The granule hopper of a farm drone is emptied through a neck low on its front, and this cap shuts it; 20,000 are needed a year. From the foot of the neck, its M80 x 2 outside thread runs from 2 to 11 mm and its lip lies at 14 mm, with a flat rubber gasket of 66 x 77 x 2 mm on it, while a collar 86 mm across fills the first 2 mm. A full hopper presses with less than 20 N, but a gloved hand must turn the cap when it is caked with fertiliser, and the moulder has no unscrewing cores.

The load is slight, so grip and chemicals decide. Polypropylene isn't harmed by fertiliser and doesn't stick to the neck.

The cap is moulded with a plain bore, and its thread is cut afterwards on a lathe, since the mould can't unscrew a core. The thread is 9 mm deep and leaves a wall of about 3.4 mm above the flange, which makes it 9 mm at the mouth. The cap starts 3 mm above the neck's foot, clear of the collar.

Its inner face is drawn 15.6 mm above that foot. This squeezes the gasket from 2 to 1.6 mm, or 20%. No stop sets it, as the mouth is then still 1 mm off the collar: it takes a fifth of a turn past the first touch, and a hand that stops sooner still shuts the granules in.

For the hand there are two grips. A flange 98 mm across carries 12 ribs round the body, and two crossed bars stand 6 mm above the 3 mm end wall, so the cap can be turned by its rim or by the cross.

CAD program (build123d, mm):

```python
"""Drain cap."""

import math
from build123d import *

DRAIN_D = 80
DRAIN_LENGTH = 14
CAP_D = 98
Z = Vector(0, 0, 1)
CUT = Mode.SUBTRACT


def slope(degrees):
    return math.tan(math.radians(degrees))


def outline(points, r=0):
    with BuildSketch() as sketch:
        turning = sum(a[0] * b[1] - a[1] * b[0] for a, b in zip(points, [*points[1:], points[0]]))
        Polygon(*(points if turning > 0 else points[::-1]), align=None)
        if r:
            fillet(sketch.vertices(), r)
    return sketch.sketch


def rect(x0, x1, y0, y1, r=0):
    return outline([(x0, y0), (x1, y0), (x1, y1), (x0, y1)], r)


def pad(face, z0, z1, draft=0, mode=Mode.ADD, on=Plane.XY):
    """Extrudes a sketch from z0 to z1; with draft it narrows toward z1."""
    with BuildPart() as feature:
        extrude(face, abs(z1 - z0), Z, taper=draft)
        if z1 < z0:
            mirror(about=Plane.XY, mode=Mode.REPLACE)
    add(on.offset(z0).location * feature.part, mode=mode)


def turned(profile, place=Location(), mode=Mode.ADD):
    """Revolves (radius, z) points, or a sketch of them, about the z axis of a place."""
    with BuildPart() as feature:
        revolve(Plane.XZ * (outline(profile) if isinstance(profile, list) else profile), Axis.Z)
    add(place * feature.part, mode=mode)


def boss(d, z0, z1, spots=((0, 0),), draft=0, mode=Mode.ADD, place=Location()):
    """Round posts, or holes, d across at z0; with draft they narrow toward z1."""
    with BuildPart() as feature:
        turned([(0, z0), (d / 2, z0), (d / 2 - abs(z1 - z0) * slope(draft), z1), (0, z1)])
    add([place * Pos(x, y) * feature.part for x, y in spots], mode=mode)


def ring_of(face, count, z0, z1, draft=0, mode=Mode.ADD, start=0):
    with BuildPart() as feature:
        pad(face, z0, z1, draft)
    add([Rot(Z=start + k * 360 / count) * feature.part for k in range(count)], mode=mode)


CAP_SEAT, CAP_PITCH, CAP_THREAD = DRAIN_LENGTH + 1.6, 2, 9
CAP_CORE = DRAIN_D - 1.1 * CAP_PITCH


def cap_moulding():
    top = CAP_SEAT + 3
    with BuildPart() as cap:
        boss(DRAIN_D + 7, 3, top, draft=1)
        boss(CAP_D, 3, 6, draft=2)
        ring_of(rect(DRAIN_D / 2 + 1, CAP_D / 2 - 0.5, -1.6, 1.6), 12, 5, top - 1, 1)
        for angle in (0, 90):
            pad(Rot(Z=angle) * rect(-DRAIN_D / 2 - 2, DRAIN_D / 2 + 2, -1.6, 1.6), top - 1, top + 6, 2)
        boss(20, top - 1, top + 6.5, draft=2)
        boss(15, top + 6.5, top, draft=2, mode=CUT)
        boss(CAP_CORE + 0.1, 3, CAP_SEAT, draft=0.55, mode=CUT)
    return cap.part


with BuildPart() as cap:
    add(cap_moulding())
    boss(DRAIN_D, 3, 3 + CAP_THREAD, mode=CUT)

result = cap.part
```
